Inside a vertical axis, this piece joins two guide blocks, a belt and the tool slide outside the cover. Datum: back plate's front face, forward positive; x right; z up, given at the zero position. Travel is −10 to +90.

- Blocks: 32 wide, tops at 16, centred on z −39 and 4; M3 threads at x ±12.5, ±10 from each centre.
- Slide: rear face at 25; its M3 screws pass through to the blocks.
- Cover: 20.8 to 22, with a slot x ±16.5. A fixed strip, x ±7.5, stands in it from 19 to 20.5.
- Belt: x 18.7 to 20, 5.5 to 14.5 forward. Its tapped clamp plate, 2.5 x 30 x 18.4, lies on the belt's inner side, centred 10 forward and on z −17.5; M3 at ±6.5 and ±7. The belt's other strand runs at x −20 to −18.7.
- Buffers, 12 across, standing 15 forward from the back plate: x 27, z −53.5 and 98.5.
- Switch slot: 5 wide at x −30, z 108, open from 13 down to 5.

Belt force 63 N; bit thrust 70 N at 95 forward. 200 a year.

Everything meets here within 25 mm of depth, so I mill one piece from 6061-T6 and anodise it black.

A 4 mm plate lies on the blocks, 0.8 mm behind the cover. From it a pad, 31 mm wide, goes through the slot with 1 mm each side and carries the slide at 25. A groove clears the fixed strip by 1 mm at its sides and 0.8 behind, leaving 2.2 mm of metal.

The rib beside the belt is 8.3 mm wide. With 12 mm screws the tips end 0.3 mm short of the block's side and still take 2.4 mm of the clamp's thread. A slot in the plate gives room for the clamp. The rib's 40 mm length meets the buffers at both ends of travel.

A 2 mm fin enters the switch by 6 mm and trips it 7 mm before the upper stop. The thrust, 85 mm ahead of the belt that holds against it, loads each block with 70 x 85 / 43 = 138 N.

The model, in build123d:

```python
"""Z carrier."""

from functools import cache
from math import pi
from build123d import *

def both(size):
    return (-size, size)


LEFT = (-1, 0, 0)
FRONT = (0, -1, 0)
CUT = Mode.SUBTRACT
CLEAR = {2.5: 2.9, 3: 3.4, 4: 4.5, 5: 5.5, 6: 6.6, 8: 9}
SHELL, COVER = 1.5, 1.2
BELT_PITCH = 3
BELT_BACK = 1.3
CLAMP_SCREW = 7


def pulley_radius(teeth):
    return teeth * BELT_PITCH / (2 * pi) - 0.38


HEAD_FRONT = -22
SLOT_HALF = 16.5
Z_TEETH = 40
Z_BELT_Y = 10
Z_CLAMP_SPREAD = 6.5
Z_BLOCK_HEIGHT = 16
Z_BLOCKS = (-39, 4)
Z_BLOCK_SCREW = (12.5, 10)
CARRIER_Z = sum(Z_BLOCKS) / 2
RIB_HALF = 20
RIB_WIDTH = 8.3
Z_SWITCH = (-30, 108)
Z_SLIDE_SCREWS = [(x, b + z) for x in both(Z_BLOCK_SCREW[0]) for b in Z_BLOCKS for z in both(Z_BLOCK_SCREW[1])]
GUARD_Y = -20.5
GUARD_STRIP = 7.5
SLIDE_Y = (-37, -25)


def outline(corners):
    """A sketch through corners (u, v), or (u, v, radius) where one is rounded."""
    with BuildSketch() as sketch:
        Polygon(*[c[:2] for c in corners], align=None)
        for radius in {c[2] for c in corners if len(c) > 2}:
            spots = [Vector(c[:2]) for c in corners if c[2:] == (radius,)]
            fillet([v for v in sketch.vertices() if any((v.center() - s).length < 1e-6 for s in spots)], radius)
    return sketch.sketch


def oblong(u, v, radius=0):
    """The corners of a rectangle over the spans u and v."""
    return [(a, b, radius) if radius else (a, b) for a, b in ((u[0], v[0]), (u[1], v[0]), (u[1], v[1]), (u[0], v[1]))]


def slots(places, length, width, angle=0):
    with BuildSketch() as sketch:
        with Locations(*places):
            SlotOverall(length, width, rotation=angle)
    return sketch.sketch


def prism(axis, span, shape, mode=Mode.ADD):
    """Extrudes a sketch or corners over a span of the axis: X takes (y, z), Y takes (x, z), Z takes (x, y)."""
    plane = {"X": Plane.YZ.offset(min(span)), "Y": Plane.XZ.offset(-max(span)), "Z": Plane.XY.offset(min(span))}[axis]
    extrude(plane * (outline(shape) if isinstance(shape, list) else shape), abs(span[1] - span[0]), dir=plane.z_dir, mode=mode)


def block(x, y, z, mode=Mode.ADD):
    with Locations((min(x), min(y), min(z))):
        Box(abs(x[1] - x[0]), abs(y[1] - y[0]), abs(z[1] - z[0]), align=Align.MIN, mode=mode)


def pegs(points, way, d, length, mode=Mode.ADD):
    with Locations(*[Plane(p, z_dir=way) for p in points]):
        Cylinder(d / 2, length, align=(Align.CENTER, Align.CENTER, Align.MIN), mode=mode)


def holes(points, way, d, depth):
    pegs(points, way, d, depth, CUT)


def at_y(points, y):
    return [(x, y, z) for x, z in points]


def at_x(points, x):
    return [(x, y, z) for y, z in points]


Z_BELT_BACK = pulley_radius(Z_TEETH) + BELT_BACK
Z_CLAMP_SCREWS = [(-Z_BELT_Y + y, CARRIER_Z + z) for y in both(Z_CLAMP_SPREAD) for z in both(CLAMP_SCREW)]


@cache
def make_z_carrier():
    """Forward is -y here. Lies on the two blocks; its pad reaches round the guard and through the cover, its rib takes the belt and its fin trips the home switch."""
    near, far, edge, fin = -Z_BLOCK_HEIGHT, HEAD_FRONT + COVER + 0.8, Z_BELT_BACK + RIB_WIDTH, Z_SWITCH[0]
    low, high = Z_BLOCKS[0] - 21, Z_BLOCKS[1] + 21
    with BuildPart() as carrier:
        prism("Y", (far, near), [(-16, low), (edge, low), (edge, high), (fin - 1, high), (fin - 1, high - 20), (-16, high - 20, 7)])
        prism("Y", (SLIDE_Y[1], far), oblong(both(SLOT_HALF - 1), (low, high)))
        block(both(GUARD_STRIP + 1), (SLIDE_Y[1], GUARD_Y + SHELL + 0.8), (low, high), CUT)
        block((Z_BELT_BACK, edge), (near, -0.5), (CARRIER_Z - RIB_HALF, CARRIER_Z + RIB_HALF))
        block((fin - 1, fin + 1), (near, -7), (high - 20, high))
        prism("Y", (far, near), slots([(Z_BELT_BACK - 2.25, CARRIER_Z)], 36, 4.5, 90), CUT)
        holes(at_y(Z_SLIDE_SCREWS, near), FRONT, CLEAR[3], near - SLIDE_Y[1])
        holes(at_x(Z_CLAMP_SCREWS, edge), LEFT, CLEAR[3], RIB_WIDTH)
    return carrier.part


result = make_z_carrier()
```
